The job is to hinge a heavy link between two ears on a robot's elbow, so that the joint can be taken apart for new bearings.

Measured from the outer face of the near ear:
- the ears reach from 0 to 32 mm and from 114 to 143 mm;
- steel sleeves of 50.06 mm bore line the ears and stand out of them, from 0 to 46 mm and from 100 to 146 mm; at 0 and at 146 mm their bores are countersunk, 5 mm at 45°;
- between them sit two tapered roller bearings of 50 mm bore, 20 mm wide, with a 14 mm spacer;
- a locknut M50 × 1.5, 13 mm thick, goes on beyond 146 mm and must clamp sleeves, bearings and spacer together;
- the near ear is 112 mm across, with four M6 threads on an 88 mm circle.

The link loads the middle with up to 93 kN, in both directions. The pin may not turn. Both its ends lie outside the seals, in factory air. One per arm, 600 arms a year.

Held in both ears, the pin is a short beam. Each bearing brings 46.5 kN, 40 mm from the middle of its ear, which makes 1.86 kN m. On a diameter of 50 that is about 150 MPa, reversing. I take 42CrMo4, quenched and tempered, turned and then ground where the bearings sit. This steel rusts, so the flange's outside is painted, and the thread's end is greased once the nut is tight.

A flange of 104 × 10 mm fits on the ear and gives the nut something to pull against. Four M6 screws keep it from turning, so the nut can be tightened from one side. The flange's root has a 5 mm fillet, which spares the corner that takes the nut's pull.

The seat is 50.02 mm, so the bearings' inner rings can't creep. The last 22 mm are 50.00, the nominal size of the nut's thread. The thread ends 15 mm past the stack, enough for the whole nut.

CAD program (CadQuery, mm):

```python
"""Link pin. z = 0 is the near ear's outer face; the pin runs into the ears toward -z, and its flange stands toward +z."""

import cadquery as cq

LEAD_IN = 1
TIGHT = 0.02
CLEAR = {3: 3.4, 4: 4.5, 5: 5.5, 6: 6.6, 8: 9, 10: 11, 12: 13.5, 16: 17.5}  # ISO 273, medium
COUNTERBORE = {5: 10, 6: 11, 8: 15, 10: 18, 12: 20, 16: 26}

LINK_FLANGE = (104, 10, (88, 4, 45), 6)  # diameter, height, screws (circle, count, first angle), thread
PIN_D = 50
PIN_GRIP = 146
PIN_THREAD = 15
PIN_FILLET = 5


def make_link_pin():
    flange_d, height, (circle_d, count, first), thread = LINK_FLANGE
    end = -PIN_GRIP - PIN_THREAD
    step = 7 - PIN_GRIP
    pin_r = PIN_D / 2
    seat_r = (PIN_D + TIGHT) / 2
    flange_r = flange_d / 2
    return (
        cq.Workplane("XZ")
        .moveTo(0, end)
        .lineTo(pin_r - LEAD_IN, end)
        .lineTo(pin_r, end + LEAD_IN)
        .lineTo(pin_r, step)
        .lineTo(seat_r, step)
        .lineTo(seat_r, -PIN_FILLET)
        .tangentArcPoint((seat_r + PIN_FILLET, 0), relative=False)
        .lineTo(flange_r - LEAD_IN, 0)
        .lineTo(flange_r, LEAD_IN)
        .lineTo(flange_r, height - LEAD_IN)
        .lineTo(flange_r - LEAD_IN, height)
        .lineTo(0, height)
        .close()
        .revolve(360, (0, 0), (0, 1))
        .faces(">Z")
        .workplane(origin=(0, 0, height))
        .polarArray(circle_d / 2, first, 360, count)
        .cboreHole(CLEAR[thread], COUNTERBORE[thread], 4)
    )


result = make_link_pin()
```
